Along the top of a laboratory instrument's hinged cover, a gap shows the pane's edge and its screws; this part hides it. Measure y backwards from the rear face of the cover's 3 mm aluminium band, z up from the band's top edge, and x from the middle. The band's top carries the part. In front, the cover's blue ABS bar ends at y -3.5, its edge reaching from z 0.2 to 3.4; the two must look like one surface. The pane and its clamp strip lie behind the band up to y 7, with screw heads to y 8.7, all at or below z 0. The fixed hood begins at y 11, and the side arms, whose spacing follows the band, at x ±322.5. The room is at 15 to 30 °C, assembly is done at 20 °C, and nothing loads the part but a wiping hand. 150 are needed a year.

The lip continues the bar, so it is the same ABS. The two can then be joined with solvent cement and grow together. It is a plain strip of 644.4 x 12.4 x 3 mm, routed from sheet, which needs no mould. A laser would melt the edges of ABS and give off hydrogen cyanide.

It runs from y -3.4, leaving 0.1 mm for cement, to y 9. That covers the screw heads and stays 2 mm short of the hood. Its underside lies at z 0.5, so 0.5 mm of foam tape fits on the band. The tape must be soft: over 10 K the ABS grows 644 x 57e-6 x 10 = 0.37 mm more than the aluminium, or 0.18 mm at each end. The 0.3 mm gaps to the arms take that up. The top comes to z 3.5, level with the bar within 0.1 mm.

The model, in FreeCAD:

```python
"""Visor lip. x and y are the brief's; the band's top edge, the brief's z 0, lies at z = 499.5 here."""

import FreeCAD as App
import Part
from FreeCAD import Vector

SEAM = 0.3
GLUE_GAP = 0.1
TAPE_T = 0.5                                 # foam tape holds the long pieces of ABS, which grow more than the metal under them
HOOD_FRONT = 11
ARM_X = 322.5
VISOR_TOP = 503
BAND_T = 3
LIP_T = 3


def about(middle, half):
    return middle - half, middle + half


def block(x, y, z):
    return Part.makeBox(x[1] - x[0], y[1] - y[0], z[1] - z[0], Vector(x[0], y[0], z[0]))


lip = block(about(0, ARM_X - SEAM), (GLUE_GAP - BAND_T - TAPE_T, HOOD_FRONT - 2), (VISOR_TOP - LIP_T, VISOR_TOP))

result = lip
Part.show(result)
```
